A wheeled display machine of up to 40 kg and 1.4 m height needs the floor of its box base. Positions are from the floor's middle, front toward −y.

- The frame above is 420 × 400 mm, of 20 mm bars with M5 slot nuts on lines 10 mm inside its edges. Cover panels hang flat on its outer faces.
- Four castors underneath, each with four M4 holes on a 28 mm square, at (±135, −125) and (±127, 160). One may carry 200 N, up to 16 mm off its swivel.
- M10 foot studs pass upward at (±183, −173) and (±190, 180).
- 50 mm foot blocks lie under the front corners, with M5 screws at (±200, −160) and (±170, −190).
- An electronics tray stands on M4 male standoffs at (±155, ±75) and needs cooling air from below. It carries the mains power supply and is earthed; its brass standoffs must earth the floor too.
- The machine tips easily: put at least 6 kg here.
- 20 a year.

The floor has to be heavy as well as stiff, so I make it of 6 mm S235 steel: 420 × 400 × 6 mm comes to nearly 8 kg at the lowest place available. A castor's 200 N acts up to 55 + 16 = 71 mm from the nearest bar. On a strip 38 mm wide that gives 14,200 / 228 = 62 MPa, which is low for this steel.

The outline and the larger openings are laser cut. Holes narrower than the plate is thick are drilled in a jig, so I make the air slots 6 mm wide and leave them to the laser. Fifteen of them, 40 long, stand in a row between the front castors.

Foot studs get 11 mm holes, M5 screws 5.5 and castor screws 4.5. The tray's four holes are tapped M4, since 6 mm of steel holds a thread without nuts. Powder coating keeps it from rusting. The four M4 threads are plugged while it is coated: powder would clog them, and the standoffs earth the plate through their bare metal.

The model, in CadQuery:

```python
"""Floor plate."""

import cadquery as cq

CLEAR = {3: 3.4, 4: 4.5, 5: 5.5, 8: 9, 10: 11}  # clearance holes by thread, ISO 273
BAR = 20
POST = 40
WIDTH = 420
FLOOR_T = 6
BASE_D = 400
POST_X = (WIDTH - POST) / 2
BAR_X = (WIDTH - BAR) / 2
PANEL_R = 1.5
SIDES = (-1, 1)
VENT_L = 40
VENT_PITCH = 12
VENT_COUNT = 15
FLOOR_VENTS = [(0, -135)]
FOOT_INSET = 27
BLOCK_SCREW_INSET = 40
BLOCK_SCREWS = [(BAR / 2, BLOCK_SCREW_INSET), (BLOCK_SCREW_INSET, BAR / 2)]  # from the plate's corner
FRONT_FEET = [(s * (WIDTH / 2 - FOOT_INSET), FOOT_INSET - BASE_D / 2) for s in SIDES]
REAR_FEET = [(s * POST_X, (BASE_D - POST) / 2) for s in SIDES]
FOOT_SCREWS = [(s * (WIDTH / 2 - u), v - BASE_D / 2) for s in SIDES for u, v in BLOCK_SCREWS]
FLOOR_SCREWS = ([(s * BAR_X, v) for s in SIDES for v in (-20, 120)]
                + [(u, s * (BASE_D - BAR) / 2) for s in SIDES for u in (-70, 70)])
CASTORS = [(s * u, v) for u, v in ((135, -125), (127, 160)) for s in SIDES]  # they swivel clear of the raised feet
CASTOR_PITCH = 28
CASTOR_HOLES = [(s * CASTOR_PITCH / 2, t * CASTOR_PITCH / 2) for s in SIDES for t in SIDES]
CASTOR_SCREWS = [(u + du, v + dv) for u, v in CASTORS for du, dv in CASTOR_HOLES]
TRAY_SCREWS = [(s * 155, t * 75) for s in SIDES for t in SIDES]


def vent_slots(rows):
    """The middle of every slot in the given rows."""
    return [(u + (k - (VENT_COUNT - 1) / 2) * VENT_PITCH, v) for u, v in rows for k in range(VENT_COUNT)]


FLOOR_HOLES = [(FLOOR_SCREWS + FOOT_SCREWS, CLEAR[5]), (CASTOR_SCREWS, CLEAR[4])]

plate = (
    cq.Workplane("XY")
    .box(WIDTH, BASE_D, FLOOR_T, centered=(True, True, False))
    .edges("|Z").fillet(PANEL_R)
    .faces(">Z").workplane()
    .pushPoints(FRONT_FEET + REAR_FEET).hole(CLEAR[10])
    .pushPoints(vent_slots(FLOOR_VENTS))
    .slot2D(VENT_L, FLOOR_T, 90).cutThruAll()  # as wide as the plate is thick
)
for places, diameter in FLOOR_HOLES:
    plate = plate.pushPoints(places).hole(diameter)
plate = plate.pushPoints(TRAY_SCREWS).hole(4)  # M4

result = plate
```
